The rover's body sides have four openings above the suspension arms, and the wheels outside throw soil at them. Each opening needs a hood.

The body side is flat 1.5 mm sheet, leaning out 11° towards the top. Measured from the middle of the opening at the sill:
- The opening is a trapezoid, 165 each side at the sill and 102 each side at its top, 109 up.
- M4 fixings pass through the body side at 163 each side, 29 up, and at 126 each side, 92 up.
- At the end nearer the rover's nose or tail, a bracket lies behind the hood and holds the nuts for both screws. At the other end the hood must hold its own nuts.

Moving suspension parts begin about 50 mm outside the body side, so stay within 45 mm of it. Loads are only soil and small stones. Twelve a year, and one shape should fit all four openings.

One shape for four corners means a hood that is symmetric about its middle. It is laser-cut from 1.5 mm 5052-H32 and folded: a top panel with a 15 mm flange, and two sloping sides with a 26 mm flange each. Twelve a year don't pay for a press tool.

The hood is pushed out through the opening from inside, and its flanges lie behind the body side. It stands 36.5 mm beyond the outer face, inside the 45 allowed. All three panels also lean 23 mm towards the middle of the opening, so its mouth is smaller than the cut-out and passes through it easily. The edge of the cut-out stays in view, about 4 mm outside the hood.

Each side flange has two holes of 5.4 mm, the size for an M4 clinch nut. At one end they take nuts. At the other the screws pass through them to the bracket. Which end that is changes from corner to corner, so all four holes are alike.

The top's flange is folded up behind the body side. It has no screws; the two sides hold it. Without it, a slit between the top panel and the body side, 4 mm high and about 200 long, would let soil in. The flange covers the slit and laps the body side by 11 mm. At each upper corner the flanges stop short of the bend between top and side, so a gap about 4 mm wide and 16 long stays open there.

CAD program (build123d, mm):

```python
"""Wheel arch flare, drawn in its place on the rover's left side.

X points outward from the rover's middle, Y runs along the rover from the middle of the opening, and Z is the height above the ground.
The body side's outer face meets the sill at x = 331, z = 288.
"""

import math
from collections import namedtuple
from build123d import *

Y = Vector(0, 1, 0)
Z = Vector(0, 0, 1)
POINT = 0.3  # a drill's point, in diameters


def facing(at, z_dir, x_dir=None):
    """The place at a point whose Z points this way."""
    return Plane(origin=at, x_dir=x_dir, z_dir=z_dir).location


def broken(corners):
    """A profile whose corners (r, z, chamfer) are cut off."""
    out = []
    for k, (r, z, *size) in enumerate(corners):
        for other in (corners[k - 1], corners[(k + 1) % len(corners)]) if size else ():
            length = math.hypot(other[0] - r, other[1] - z)
            out.append((r + (other[0] - r) * size[0] / length, z + (other[1] - z) * size[0] / length))
        out += [] if size else [(r, z)]
    return out


def half_section(corners):
    """The sketch of a round piece, from corners (r, z) or (r, z, chamfer)."""
    return Face(Wire.make_polygon([(r, 0, z) for r, z in broken(corners)]))


def outline(corners, plane=Plane.XY):
    """A sketch from corners (x, y) or (x, y, radius)."""
    face = Face(Wire.make_polygon([(x, y, 0) for x, y, *_ in corners]))
    for x, y, *radius in corners:
        if radius and radius[0]:
            face = face.fillet_2d(radius[0], [face.vertices().sort_by_distance((x, y, 0))[0]])
    return plane * (face if face.normal_at().Z > 0 else -face)


def drill(holes):
    """Cuts these holes into the part that is being built."""
    tools = []
    for h in holes:
        r = (h.ream or h.d) / 2
        wide, deep = h.seat or h.tap or (2 * r, 0)
        mouth = [(h.sink / 2, -0.5), (h.sink / 2, 0), (r, h.sink / 2 - r)] if h.sink else [(wide / 2, -0.5), (wide / 2, deep), (r, deep)] if deep else [(r, -0.5)]
        side = half_section([(0, -0.5), *mouth, (r, h.depth), (0, h.depth + POINT * h.d)])
        tools.append(facing(h.at, h.along) * Solid.revolve(side, 360, Axis.Z))
    add(tools, mode=Mode.SUBTRACT)


Panel = namedtuple("Panel", "corners parent holes windows", defaults=(None, (), ()))
Sheet = namedtuple("Sheet", "t radius inward panels")
Bend = namedtuple("Bend", "parent child start end out normal angle setback")


def corners_of(points):
    return [(p, 0) if isinstance(p, Vector) else p for p in points]


def set_back(corners, origin, way, distance):
    """What is left of an outline beyond a line."""
    out = []
    for (p, radius), (q, _) in zip(corners, corners[1:] + corners[:1]):
        a, b = (p - origin).dot(way) - distance, (q - origin).dot(way) - distance
        out += [(p, radius)] * (a > -1e-6) + ([(p + (q - p) * (a / (a - b)), 0)] if a * b < -1e-9 else [])
    return out


def panels_and_bends(sheet):
    """The flat faces of a bent piece, their normals into the metal, and the bends between them."""
    rims, normals, bends = [corners_of(p.corners) for p in sheet.panels], [], []
    middles = [sum((p for p, _ in rim), Vector()) / len(rim) for rim in rims]
    for k, panel in enumerate(sheet.panels):
        (a, _), (b, _), (c, _) = corners_of(panel.corners)[:3]
        if panel.parent is None:
            normal = (b - a).cross(c - a).normalized()
            normals.append(normal * math.copysign(1, normal.dot(sheet.inward)))
            continue
        edge, normal = (b - a).normalized(), normals[panel.parent]
        out, away = ((v - edge * v.dot(edge)).normalized() for v in (a - middles[panel.parent], middles[k] - a))
        angle = math.atan2(away.dot(normal), away.dot(out))
        setback = (sheet.radius + sheet.t * (angle > 0)) * math.tan(abs(angle) / 2)
        normals.append(normal * math.cos(angle) - out * math.sin(angle))
        rims[panel.parent], rims[k] = set_back(rims[panel.parent], a, -out, setback), set_back(rims[k], a, away, setback)
        bends.append((panel.parent, k, a, edge, out, away, math.degrees(angle), setback))
    lines = [[[(i, n, (p - a).dot(edge)) for n, (p, _) in enumerate(rims[i]) if abs((p - a).dot(way) - setback) < 1e-4] for i, way in ((parent, -out), (k, away))]
             for parent, k, a, edge, out, away, _, setback in bends]
    used, done = [(i, n) for line in lines for side in line for i, n, _ in side], []
    for (parent, k, a, edge, out, away, angle, setback), line in zip(bends, lines):
        ends = [max(min(u for *_, u in side) for side in line), min(max(u for *_, u in side) for side in line)]
        for i, n, u in line[0] + line[1]:
            for end in ends:
                if abs(u - end) < 3 and used.count((i, n)) == 1:
                    rims[i][n] = (rims[i][n][0] + edge * (end - u), 0)
        done.append(Bend(parent, k, *(a - out * setback + edge * u for u in ends), out, normals[parent], angle, setback))
    faces = []
    for panel, rim, normal in zip(sheet.panels, rims, normals):
        plane = Plane(rim[0][0], z_dir=normal)
        flat = lambda points: outline([(*tuple(plane.to_local_coords(p))[:2], r) for p, r in corners_of(points)], plane).outer_wire()
        holes = [Wire.make_circle(d / 2, Plane(p - normal * (p - plane.origin).dot(normal), z_dir=normal)) for p, d in panel.holes]
        faces.append(Face(flat(rim), holes + [flat(w) for w in panel.windows]))
    return faces, normals, done


def lip(a, b, way, width, inset=(0, 0), radius=3):
    """The corners of a flange on the edge a to b."""
    edge = (b - a).normalized()
    way = (way - edge * way.dot(edge)).normalized() * width
    a, b = a + edge * inset[0], b - edge * inset[1]
    return [a, b, (b + way, radius), (a + way, radius)]


CLINCH_HOLE = 5.4
SKIN, SKIN_R, LIP, SCREW_IN = 1.5, 2, 26, 16
SILL_Z, BELT_X, BELT_Z, FLANK_LEAN = 288, 372, 505, 0.19
ARCH_FOOT, ARCH_TOP, ARCH_Z, FLARE_OUT, FLARE_DROP = 161, 100, 393, 38, 23


def on_flank(y, z, inside=0):
    return Vector(BELT_X + FLANK_LEAN * (z - BELT_Z), y, z) - FLANK_OUT * inside


FLANK_OUT = Vector(1, 0, -FLANK_LEAN).normalized()


def row(a, b, way, inset, shares):
    """Screws along the edge a to b."""
    edge = (b - a).normalized()
    return [a + (b - a) * share + (way - edge * way.dot(edge)).normalized() * inset for share in shares]


def arch(middle, more=0, inside=0):
    return [on_flank(middle + y, z, inside) for y, z in ((-ARCH_FOOT - more, SILL_Z), (-ARCH_TOP - more / 2, ARCH_Z + more), (ARCH_TOP + more / 2, ARCH_Z + more), (ARCH_FOOT + more, SILL_Z))]


def flare_screws(middle):
    a, b, c, d = arch(middle, 0, SKIN)
    return row(a, b, -Y, SCREW_IN, (0.2, 0.8)) + row(d, c, Y, SCREW_IN, (0.2, 0.8))


def flare_sheet():
    a, b, c, d = arch(0, 0, SKIN)
    up = (b - a).cross(FLANK_OUT).normalized()
    top = Y.cross(FLANK_OUT).normalized()
    ridge = FLANK_OUT * FLARE_OUT + (up + top) * (FLARE_DROP / (1 + up.dot(top))) * math.copysign(1, -top.Z)
    turn = lambda v: Vector(v.X, -v.Y, v.Z)
    toe = a + ridge - (b - a).normalized() * (ridge.dot((b - a).normalized()) + 2)
    screws = [(p, CLINCH_HOLE) for p in flare_screws(0)]
    return Sheet(SKIN, SKIN_R, -Z, [
        Panel([b, c, c + turn(ridge), b + ridge]),
        Panel([b, b + ridge, toe, a], 0), Panel([c, c + turn(ridge), turn(toe), d], 0),
        Panel(lip(a, b, -Y, LIP, (14, 10)), 1, screws[:2]), Panel(lip(d, c, Y, LIP, (14, 10)), 2, screws[2:]),
        Panel(lip(b, c, -top, 15, (4, 4)), 0)])  # keeps soil out of the slit over the top panel


sheet = flare_sheet()
holes = ()

faces, normals, bends = panels_and_bends(sheet)
with BuildPart() as piece:
    for face, normal in zip(faces, normals):
        extrude(face, sheet.t, dir=normal)
    for b in bends:
        thick = b.normal * sheet.t
        centre = b.start + b.normal * (sheet.radius + sheet.t if b.angle > 0 else -sheet.radius)
        revolve(Face(Wire.make_polygon([b.start, b.end, b.end + thick, b.start + thick])), Axis(centre, b.out.cross(b.normal) * b.angle), abs(b.angle))
    if holes:
        drill(holes)

result = piece.part
```
